Belly of a small folding quadcopter, 60,000 a year. Datum: craft's centre at ground level, y to the tail, z up, mm.

- Upper shell: rim at z 9, 62 x 66 with a 30.4 x 68 middle and, on each diagonal, an arm socket 17.6 wide out to radius 42.4; 1.7 screws at (±18.4, ±27.8).
- Four hinge yokes on the diagonals stand at radius 31.5, z 7.2, one 1.7 screw each.
- Folded arms, 12 wide, hang outside radius 39. Each one's heel, a ring 5.3 across with a 3.7 hole, must stop at radius 37.7, z 6, under 90 N inward.
- Cell bay stands on the floor at z 5: x ±14.2, y -31.4 to 27.
- Cell door: 25.2 wide, y -29.4 to 26.8. Its 9 wide latch hooks over an edge at y 30.2.
- Switch knob, 2.4 square, at (9.3, 30), sliding 2 mm.
- Warm electronics need air.
- Each arm's place needs a mark, single or double, to match its propeller.

The shell is mostly openings and seats, so I mould it in ABS with 1 mm walls and form every opening in the draw direction.

The 90 N from a folded arm is the hard load. Each heel lands on a pad 5.6 mm wide in the socket's wall, with about 10 mm² touching, so 9 MPa. Two 0.9 mm struts run from the pad back to the boss that is screwed to the yoke. The force then closes through the yoke instead of bending the thin wall.

The hatch is 25.6 mm wide, 0.2 mm clear of the door on each side. Ribs with a lead-in stand round the cell bay's foot, because the bay carries the door's hinge and must line up with the hatch. Tabs rise 1 mm past the rim to centre the upper shell. Fourteen slots of 8 x 1.4 mm let air in beside the bay.

The part in FreeCAD (millimetres):

```python
"""Lower shell."""

import math
import FreeCAD as App
import Part
from FreeCAD import Vector

ARM_ANGLES = {"front left": 225, "front right": 315, "rear right": 45, "rear left": 135}
HANDS = dict(zip(ARM_ANGLES, "ABAB"))  # propeller A turns anticlockwise, seen from above, and its motor clockwise
PIPS, PIP_D, PIP_PITCH = {"A": 1, "B": 2}, 1.2, 2.6  # each hand's mark, under its blades and on the belly at its arms
DRAFT = math.tan(math.radians(0.7))
CLEAR = 1.9
WELL = 3.6
WELL_BOSS = 5.4
WALL, COVER = 1, 0.95  # the thinner wall is the upper shell's
BELLY = 4
BODY_SEAM = 9
FLOOR = BELLY + WALL
SOCKET_END = 42.4
LOWER_LEVELS = [(BELLY, 30.3, 32.5, 8.4), (4.9, 30.9, 32.9, 8.7), (BODY_SEAM, 31, 33, 8.8)]
KEEL_HALF, KEEL_END = 15.2, 34  # the middle, which stands 1 further out at nose and tail
BODY_SCREWS = [(i * 18.4, j * 27.8) for i in (-1, 1) for j in (-1, 1)]
BODY_SCREW_SEAT = 6.8
BODY_TABS = [(s * x, s * y, turn + 90 - 90 * s) for s in (1, -1) for x, y, turn in ((31 - COVER, -12, 0), (31 - COVER, 12, 0), (0, KEEL_END - COVER, 90))]  # x, y, angle
BELLY_PIP_X = 25
BAY_HALF = 13.3
BAY_FRONT = -30.5
BAY_REAR = 26.1
BAY_WALL = 0.9
BAY_KEY_X = 9
BAY_KEY_Y = 12
HATCH_HALF, HATCH_FRONT, HATCH_REAR = 12.8, -29.7, 27.1
DOOR_END = HATCH_REAR - 0.3
VENTS = 7
VENT_PITCH = 3
VENT_X = 23
LATCH_HALF = 4.5
LATCH_THICK = 1.4
LATCH_GAP = 1.8
LATCH_SILL = DOOR_END + LATCH_GAP + LATCH_THICK + 0.2
SWITCH_X = 9.3
SWITCH_Y = 30
PIN_X = 45
PIN_Z = 14.5
BOX_BACK = 37.3
KEEL_SCREW_X, KEEL_SCREW_SEAT, YOKE_KEEL = 31.5, 6, 7.2
HEEL_Z = 7.2  # the end of the arm's heel while the arm is open; folded, it stands on the anvil
ANVIL_X, ANVIL_HALF = PIN_X - (PIN_Z - HEEL_Z), 2.8


def both_sides(points):
    """A closed outline from its half at +x."""
    return [*points, *[(-x, y) for x, y in reversed(points)]]


def pin_row(count, pitch):
    return [(k - (count - 1) / 2) * pitch for k in range(count)]


def ring(points, z, radius=0, rounded=None):
    """A closed outline at height z, its corners (or only those in rounded) rounded."""
    corners = []
    for i, point in enumerate(points):
        corner = Vector(point[0], point[1], z)
        if radius and (rounded is None or point in rounded):
            before, after = points[i - 1], points[(i + 1) % len(points)]
            a = (Vector(before[0], before[1], z) - corner).normalize()
            b = (Vector(after[0], after[1], z) - corner).normalize()
            half = a.getAngle(b) / 2
            reach = radius / math.tan(half)
            middle = corner + (a + b).normalize() * (radius / math.sin(half) - radius)
            corners.append((corner + a * reach, middle, corner + b * reach))
        else:
            corners.append((corner,))
    edges = []
    for corner, following in zip(corners, corners[1:] + corners[:1]):
        if len(corner) == 3:
            edges.append(Part.Arc(*corner).toShape())
        edges.append(Part.LineSegment(corner[-1], following[0]).toShape())
    return Part.Wire(edges)


def box_ring(x0, x1, y0, y1, z, radius=0):
    return ring([(x0, y0), (x1, y0), (x1, y1), (x0, y1)], z, radius)


def ruled(*wires):
    return Part.makeLoft(list(wires), True, True)


def rib(x0, x1, y0, y1, end, root, radius=0):
    """A drafted block that has these sizes at its free end and grows toward its root."""
    g = abs(root - end) * DRAFT
    return ruled(box_ring(x0, x1, y0, y1, end, radius), box_ring(x0 - g, x1 + g, y0 - g, y1 + g, root, radius and radius + g))


def post(x, y, d, end, root):
    """A drafted boss or core pin, d across at its free end."""
    high = abs(root - end)
    return Part.makeCone(d / 2, d / 2 + high * DRAFT, high, Vector(x, y, end), Vector(0, 0, root - end))


def placed(shape, x, y, turn):
    """The shape turned about the upright axis, then moved to x, y."""
    return shape.rotated(Vector(0, 0, 0), Vector(0, 0, 1), turn).translated(Vector(x, y, 0))


def locating_tab(x, y, turn, floor, seam):
    """A rib on a wall whose inside passes through x, y. It rises past the seam with a lead-in, and centres the other half."""
    low = rib(-1.2, 0.3, -0.5, 0.5, seam, floor - 0.2)
    high = ruled(box_ring(-1.2, -0.15, -0.5, 0.5, seam), box_ring(-1.19, -0.17, -0.49, 0.49, seam + 0.5), box_ring(-1.18, -0.4, -0.48, 0.48, seam + 1))
    return placed(low.fuse(high), x, y, turn)


def screw_well(x, y, below, seat, top):
    """The recess for a screw's head, entered from below, and its clearance hole."""
    recess = Part.makeCone(WELL / 2 + (seat - below) * DRAFT, WELL / 2, seat - below, Vector(x, y, below))
    return recess.fuse(Part.makeCylinder(CLEAR / 2, top - seat, Vector(x, y, seat)))


def at_arms(*shapes):
    return [placed(s, 0, 0, a) for a in ARM_ANGLES.values() for s in shapes]


def body_ring(z, waist, length, half, end):
    """The body's plan: a rectangle with an arm socket at each corner."""
    k = math.sqrt(2)
    corner = [(length - half * k, length), ((end - half) / k, (end + half) / k), ((end + half) / k, (end - half) / k), (waist, waist - half * k)]
    outline = both_sides([(x, -y) for x, y in corner] + corner[::-1])
    return ring(outline, z, 3, [p for p in outline if abs(abs(p[0]) - waist) < 1e-6])


def lower_skin(wall=0):
    """The lower shell's outside, or with a wall the room that far inside it."""
    lifts = (wall, 0.4 * wall, wall)
    rows = [(z + lift, waist - wall * k, length - wall * k, half - wall * k) for (z, waist, length, half), lift, k in zip(LOWER_LEVELS, lifts, (0.7, 1, 1))]
    tub = ruled(*[body_ring(*row, SOCKET_END - 4.6 * wall - (BODY_SEAM - row[0]) * DRAFT) for row in rows])
    keel = ruled(*[box_ring(i - KEEL_HALF, KEEL_HALF - i, i - KEEL_END, KEEL_END - i, row[0]) for row, i in zip(rows, (0.5 + 0.7 * wall, 0.1 + wall, wall))])
    swing = rib(BOX_BACK - 0.6 - wall, 46, -7.4 - wall, 7.4 + wall, 11, 3)  # room for the folded arm
    return tub.fuse(keel).cut(at_arms(swing))


def lower_openings():
    # Hatch, notch for the latch, switch slot and vents
    hatch = rib(-HATCH_HALF, HATCH_HALF, HATCH_FRONT, HATCH_REAR, FLOOR + 0.4, BELLY - 0.5)
    notch = rib(-LATCH_HALF - 0.4, LATCH_HALF + 0.4, HATCH_REAR - 1, LATCH_SILL, FLOOR + 0.4, BELLY - 0.5, 0.3)
    slot = rib(SWITCH_X - 2.5, SWITCH_X + 2.5, SWITCH_Y - 1.5, SWITCH_Y + 1.5, FLOOR + 0.4, BELLY - 0.5, 0.3)
    vents = [rib(x - 4, x + 4, y - 0.7, y + 0.7, FLOOR + 0.4, BELLY - 0.5, 0.6) for x in (-VENT_X, VENT_X) for y in pin_row(VENTS, VENT_PITCH)]
    return [hatch, notch, slot, *vents]


def lower_wells():
    return [*[screw_well(x, y, BELLY - 1, BODY_SCREW_SEAT, BODY_SEAM) for x, y in BODY_SCREWS], *at_arms(screw_well(KEEL_SCREW_X, 0, BELLY - 1, KEEL_SCREW_SEAT, YOKE_KEEL))]


def bay_keys():
    """Ribs with a lead-in round the cell bay's foot; they set the door's hinge from the hatch."""
    key = ruled(box_ring(0.08, 1.8, -0.5, 0.5, FLOOR - 0.2), box_ring(0.1, 1.78, -0.48, 0.48, FLOOR + 1.2), box_ring(0.45, 1.77, -0.47, 0.47, FLOOR + 2))
    ends = [*[(x, BAY_FRONT - BAY_WALL, 270) for x in (-BAY_KEY_X, BAY_KEY_X)], (-BAY_KEY_X, BAY_REAR + BAY_WALL + 0.05, 90)]
    sides = [(s * (BAY_HALF + BAY_WALL), y, 90 - 90 * s) for s in (-1, 1) for y in (-BAY_KEY_Y, BAY_KEY_Y)]
    return [placed(key, x, y, turn) for x, y, turn in (*ends, *sides)]


def anvil():
    """The folded arm's stop: a pad in the wall, with two struts back to the boss that is screwed to the yoke."""
    pad = rib(BOX_BACK - 1.1, ANVIL_X - (BODY_SEAM - BELLY) * DRAFT, -ANVIL_HALF, ANVIL_HALF, BELLY, BODY_SEAM)
    return [pad, *[rib(KEEL_SCREW_X + 1.4, BOX_BACK - 1.2, *sorted((s * (ANVIL_HALF - 0.9), s * ANVIL_HALF)), BODY_SEAM, FLOOR - 0.2) for s in (-1, 1)]]


shell = lower_skin().cut(lower_skin(WALL))
shell = shell.fuse([post(x, y, WELL_BOSS, BODY_SEAM, FLOOR - 0.3) for x, y in BODY_SCREWS])
shell = shell.fuse(at_arms(post(KEEL_SCREW_X, 0, WELL_BOSS, YOKE_KEEL, FLOOR - 0.3)))  # the yokes stand on these
shell = shell.fuse([*[locating_tab(*tab, FLOOR, BODY_SEAM) for tab in BODY_TABS], *bay_keys(), *at_arms(*anvil())])
shell = shell.cut([*lower_wells(), *lower_openings()])
shell = shell.cut([placed(post(BELLY_PIP_X, y, PIP_D, BELLY + 0.25, BELLY - 1), 0, 0, a) for name, a in ARM_ANGLES.items() for y in pin_row(PIPS[HANDS[name]], PIP_PITCH)])

result = shell.removeSplitter()
Part.show(result)
```
